A plastic safety shield covers the live jaws of a 600 V meter socket. Three posts carry it, each riveted to the side of a copper jaw. Please design the post. Positions are from the rivet's axis.

- The jaw's side wall is flat. A 3 mm rivet passes square through it and can be as long as needed.
- The jaw's back face lies 14.6 mm behind the rivet, and its front edge 4.2 mm ahead. The corner between side wall and back face is rounded, with an outside radius of 5.4 mm.
- The shield's screw, a 4.2 mm tapping screw that enters 11 mm, stands parallel to the wall, 7 mm out from it and 8.1 mm behind the rivet.
- The shield rests 15 mm above the rivet. Its skirt, 8.5 mm deep, slips over the post with a bore of 8.4 mm at the top.
- On some jaws the post is fitted the other way up.
- Another part stands 11.5 mm out from the wall.
- One rivet alone must not let the post turn when the screw is driven or a crew pushes on the shield with 50 N.
- The post must insulate and resist flame. Yearly need: 60,000.

One rivet leaves the post free to turn, so its foot is an angle. One leg, 2.5 mm thick, lies on the jaw's side wall under the rivet. The other hooks behind the jaw's back face and takes the turning load. Its play is 0.1 mm at the middle and, through the mould's draft, 0.16 mm at the upper and lower edges, which bear when the post tries to turn.

The column is 30 mm long, 15 mm to each side of the rivet, and the whole part is symmetrical about that middle plane. It can therefore be fitted either way up, and one mould serves all three places.

The column is 8.4 mm across at the middle and tapers to 8.1 mm at the ends, which fits the shield's skirt. Its bore runs right through, 3.1 mm at the middle and 3.4 mm at the ends, so the screw can enter from either end and cuts its own thread. About 2.4 mm of wall is left round it. The column reaches 11.2 mm from the jaw's wall, just inside the room given.

Glass-filled nylon insulates, is stiff and holds a tapping screw. The plain grade burns, so the post needs a flame-retardant one, PA6-GF30 rated V-0. At 60,000 a year it is injection moulded.

CAD program (build123d, mm):

```python
"""Shield post.

The origin is level with the rivet, midway between the jaw's side walls, on the inner face of its back.
x runs forward, y out through the side wall (the jaw's wing, whose outside is at y = 15) and z along the column.
The rivet's axis is at x = 11.6, z = 0.
"""

from build123d import *

PLATE_T = 3
JAW_W = 24
WING = 15.8
JAW_OUT = JAW_W / 2 + PLATE_T
PIVOT_X = 11.6
PIVOT_D = 3
POST_X, POST_Y, POST_L, POST_T, POST_D, POST_FOOT = 3.5, 22, 30, 2.5, 8.4, 12
ON = (Align.CENTER, Align.CENTER, Align.MIN)


def strip(points, t, r):
    """Section of a sheet t thick, bent along its middle line with inside radius r."""
    with BuildSketch() as section:
        with BuildLine():
            FilletPolyline(*points, radius=r + t / 2)
        trace(line_width=t)
    return section.sketch


# Lies on a jaw's wing under the pivot rivet, and its lip behind the jaw keeps it from turning
back, y = -PLATE_T - 0.1 - POST_T / 2, JAW_OUT + POST_T / 2
with BuildPart() as post:
    with BuildSketch():
        add(strip([(back, JAW_OUT - 10), (back, y), (WING - 1, y)], POST_T, 2))
        with Locations((POST_X, y)):
            Rectangle(2 * POST_T, POST_Y - y, align=(Align.CENTER, Align.MIN))
    extrude(amount=POST_FOOT / 2, taper=0.6)
    with Locations((POST_X, POST_Y)):
        Cone(POST_D / 2, POST_D / 2 - 0.15, POST_L / 2, align=ON)
        Cone(1.55, 1.7, POST_L / 2, align=ON, mode=Mode.SUBTRACT)
    mirror(about=Plane.XY)
    with Locations(Plane.XZ * Pos(PIVOT_X, 0)):
        Hole(PIVOT_D / 2 + 0.05)

result = post.part
```
